- When a robot's mop is swung up, this piece rests on a rubber buffer and stops it from rattling. There is one on each half of the mop.
- It is welded on the mop's flat steel plate, 2 thick. Positions are along that plate, from the hinge axis, and above its top face.
- The buffer is 30 across, 192 from the robot's centreline. It meets the mop at a slant of 12 degrees, so its rim touches first, at 113 from the axis and 18 above the plate.
- A hinge lug ends at 98 from the axis, 205 to 208 from the centreline.
- Load: 70 N from the buffer, if the lift motor pushes to its limit on one side.
- Dust, and damp from washed cloths.
- 2,000 a year.

A solid block 18 high would do the job but add weight to a mop that a small motor lifts. I bend a channel from 2 mm S235: 44 wide, 18 high and 110 long, open below and at both ends.

The height brings its web just to the buffer's rim. The web spans 102 to 146 from the hinge, so the rim lands on its flat part, past the bend, and the channel stays 4 clear of the lug. The length leaves room for weld stitches along both legs and stiffens the plate beneath.

With 70 N in the middle of a 40 mm span, and some 30 mm of web sharing it, the stress is about 35 MPa.

The web has a row of five 5.5 holes at a pitch of 12. The channel is laser-cut, bent, welded on and powder-coated with the plate.

The part in FreeCAD (millimetres):

```python
"""Mop bracket. A channel on the plate, which meets the buffer. Its origin is on the plate's top face, 124 from the hinge axis and 153 from the robot's centreline."""

import FreeCAD as App
import Part
from FreeCAD import Vector

SHEET = 2
MOP_BRACKET = (44, 110, 18)


def block(width, length, height, r):
    """A block centred on the origin in x and y, with its long top edges rounded."""
    box = Part.makeBox(width, length, height, Vector(-width / 2, -length / 2, 0))
    edges = [e for e in box.Edges if e.CenterOfMass.z > height - 0.01 and abs(e.CenterOfMass.x) > width / 2 - 0.01]
    return box.makeFillet(r, edges)


width, length, height = MOP_BRACKET
outside = block(width, length, height, 2 * SHEET)
inside = block(width - 2 * SHEET, length, height - SHEET, SHEET)
holes = [Part.makeCylinder(5.5 / 2, height, Vector(0, y, 0)) for y in range(-24, 25, 12)]
bracket = outside.cut(inside).cut(holes)

result = bracket
Part.show(result)
```
